On a gym machine, a swinging arm meets a rubber buffer at each end of its 60 degree travel, and fingers must be kept out. All this stands on a flat steel bracket; heights are from its back face. The arm hangs from a round hub, 88.9 mm across and reaching 98 mm high, and its tip sweeps 198 mm from the hub's axis. The arm is 38.1 mm thick and reaches 93 mm high. Behind each buffer the bracket has an upright flange, 80 mm wide, reaching 98.9 mm high and centred 160 mm from the axis. Its outer face is 52 mm from the arm's centre line when the arm rests there. At 61 mm high a buffer nut with a 24 mm washer stands on that face, and at 88 mm there is a tapped M6 hole. The cover goes on last, along the axis, and comes off for service. Gaps to the hub should be about 3 mm. 400 are needed a year.

The cover carries no load, so thin sheet will do: 1.52 mm DC01, laser cut, folded into a pan and powder coated. Its face lies 101 mm above the bracket's back, 3 mm over the hub.

The outline follows the swing. It begins 47.4 mm from the axis, 3 mm outside the hub, widens round both buffer flanges, and comes to a blunt point beyond the arm's tip, with more than 5 mm to spare. Six walls are folded along these straight edges. Only the mouth round the hub stays open.

Two walls lie flat on the outer faces of the buffer flanges. Each has a 26 mm slot, open at the wall's free edge, which slides over the nut and washer already there. A 7 mm hole beyond the slot's closed end takes an M6 screw. Two screws therefore hold the cover, and it comes off without touching the buffers.

The part in OpenSCAD (millimetres):

```openscad
/*
Stop guard. A pan over the stop arm and the buffers; its slots pass their nuts.

Drawn upside down: z = 0 is the outside of its face, 102.52 mm above the bracket's back, and z runs towards the bracket.
The hub's axis passes through the origin, and x lies along the middle of the swing.
*/

$fn = 96;
eps = 0.01;

INCH = 25.4;
HEAVY = 7.94;
STOP_ARM = 160;
STOP_W = 80;
STOP_R = 15;
STOP_APEX = 234;
BUFFER_H = 25;
BUFFER_Z = 61;
ARM_T = 1.5 * INCH;
GUARD_T = 1.52;
GUARD_R = 1.6;
GUARD_Z = 101;
GUARD_LEG = 89;
GUARD_MOUTH = [42, 22];
GUARD_SLOT = 26;
GUARD_SCREW = 27;
GUARD_HOLE = 7;
SWING = 60;

// A flange that leaves the sheet's edge along x and folds up.
module fold(width, thickness, radius, leg) {
    bend = radius + thickness;
    step = 360 / $fn;
    rotate([90, 0, 0])
        linear_extrude(width, center = true)
            polygon([
                [-eps, 0],
                for (a = [0 : step : 90]) [bend * sin(a), bend - bend * cos(a)],
                [bend, bend + leg],
                [radius, bend + leg],
                for (a = [90 : -step : 0]) [radius * sin(a), bend - radius * cos(a)],
                [-eps, thickness]
            ]);
}

STOP_FOLD = ARM_T / 2 + BUFFER_H - STOP_R;
GUARD_FROM = STOP_ARM - STOP_W / 2 - HEAVY;
GUARD_TO = STOP_ARM + STOP_W / 2 + 4;
GUARD_OUT = STOP_FOLD + STOP_R + HEAVY - GUARD_R;

function turn(p, a) = [p[0] * cos(a) - p[1] * sin(a), p[0] * sin(a) + p[1] * cos(a)];

function stop_end(s, corners) = [
    for (c = concat([GUARD_MOUTH, [GUARD_FROM, GUARD_OUT]], corners))
        turn([c[0], s * c[1]], s * SWING / 2)
];

function reverse(v) = [for (i = [len(v) - 1 : -1 : 0]) v[i]];

// The same at both ends of the swing; a corner is so far along the stop arm, and so far outside it.
function stop_outline(corners) =
    concat(stop_end(-1, corners), [[STOP_APEX, 0]], reverse(stop_end(1, corners)));

GUARD_CORNERS = stop_outline([[GUARD_TO, GUARD_OUT]]);
GUARD_STUD = GUARD_Z + GUARD_T - BUFFER_Z;

// The face, and a flange along every edge but the mouth
module pan() {
    linear_extrude(GUARD_T) polygon(GUARD_CORNERS);
    for (i = [0 : len(GUARD_CORNERS) - 2]) {
        a = GUARD_CORNERS[i];
        b = GUARD_CORNERS[i + 1];
        d = b - a;
        translate((a + b) / 2)
            rotate(atan2(d[1], d[0]) - 90)
                fold(norm(d) - GUARD_T, GUARD_T, GUARD_R, GUARD_LEG);
    }
}

// One buffer's slot, open at the top, and the screw hole below it
module stud() {
    translate([STOP_ARM, STOP_FOLD + STOP_R, GUARD_STUD])
        rotate([90, 0, 0])
            translate([0, 0, -2 * HEAVY])
                linear_extrude(2 * HEAVY) {
                    hull()
                        for (y = [0, GUARD_LEG])
                            translate([0, y]) circle(d = GUARD_SLOT);
                    translate([0, -GUARD_SCREW]) circle(d = GUARD_HOLE);
                }
}

difference() {
    pan();
    for (side = [0, 1])
        mirror([0, side, 0])
            rotate(SWING / 2)
                stud();
}
```
